- Environment: clean room, wiped down daily; vacuum inside to -0.8 bar.
- What it does: carries a pair of suction-cup arms on a drum lifter and feeds them vacuum from a central spine.
- Spine: 30 mm square stainless tube, 2 mm wall, open end, meeting this part at mid-length from one side (datum).
- Arms: the same tube, one at each end. Their centre lines meet this part's centre line 74 mm either side of the datum and turn 24 degrees toward the drum, square to the spine's direction.
- Load: 180 N at a cup, which makes 26 N m at the datum.
- The vacuum hose that feeds everything has a 5.5 mm bore.
- Quantity: 40 a year, two in each lifter.

Air and load take the same path here, so the part is a tube. Using the neighbours' 30 x 30 x 2 section in stainless 304 makes every joint a plain edge weld; 26 N m gives only 14 MPa in it.

Both ends are mitred at 12 degrees, half of the 24 degree turn. Then the cut faces of bar and arm are the same size and the bore runs through the knee unbroken. Along the centre line the bar measures 148 mm. Bending one long tube instead would flatten the walls just where the arms begin, and the angle would be harder to hold.

A 16 mm hole in one wall, at mid-length, opens into the spine. It has over eight times the hose's area, so it doesn't throttle. It also leaves 5 mm of wall inside the spine's 26 mm bore on each side, clear of the weld. The bar is sawn, then drilled in a jig.

The model, in build123d:

```python
"""Crossbar. The origin is at one end of its centre line, which runs along z.

The brief's datum is at z = 74; the spine meets the +x wall there, and the drum lies toward +y.
"""

from math import cos, radians, sin
from build123d import *

TUBE = 30
WALL = 2
TUBE_R = 2.5
HALF = TUBE / 2
CROSSBAR_L = 148
KNEE = 24
DUCT_D = 16
CUT = Mode.SUBTRACT


def rod(d, z0, z1, mode=Mode.ADD):
    with Locations((0, 0, (z0 + z1) / 2)):
        Cylinder(d / 2, abs(z1 - z0), mode=mode)


def facing(at, normal):
    return Plane(origin=at, z_dir=normal).location


def box_section(w=TUBE, h=TUBE, wall=WALL, r=TUBE_R):
    with BuildSketch() as section:
        RectangleRounded(w, h, r)
        RectangleRounded(w - 2 * wall, h - 2 * wall, r - wall, mode=CUT)
    return section.sketch


def sawn(section, length, start=0, end=0):
    """A length of tube along z, its ends bevelled about x."""
    extrude(Pos(0, 0, -TUBE) * section, length + 2 * TUBE)
    for z, bevel, keep in ((0, start, Keep.TOP), (length, end, Keep.BOTTOM)):
        split(bisect_by=Plane((0, 0, z), z_dir=(0, -sin(radians(bevel)), cos(radians(bevel)))), keep=keep)


with BuildPart() as bar:
    sawn(box_section(), CROSSBAR_L, KNEE / 2, -KNEE / 2)
    with Locations(facing((HALF, 0, CROSSBAR_L / 2), (1, 0, 0))):
        rod(DUCT_D, -WALL, 0, CUT)

result = bar.part
```
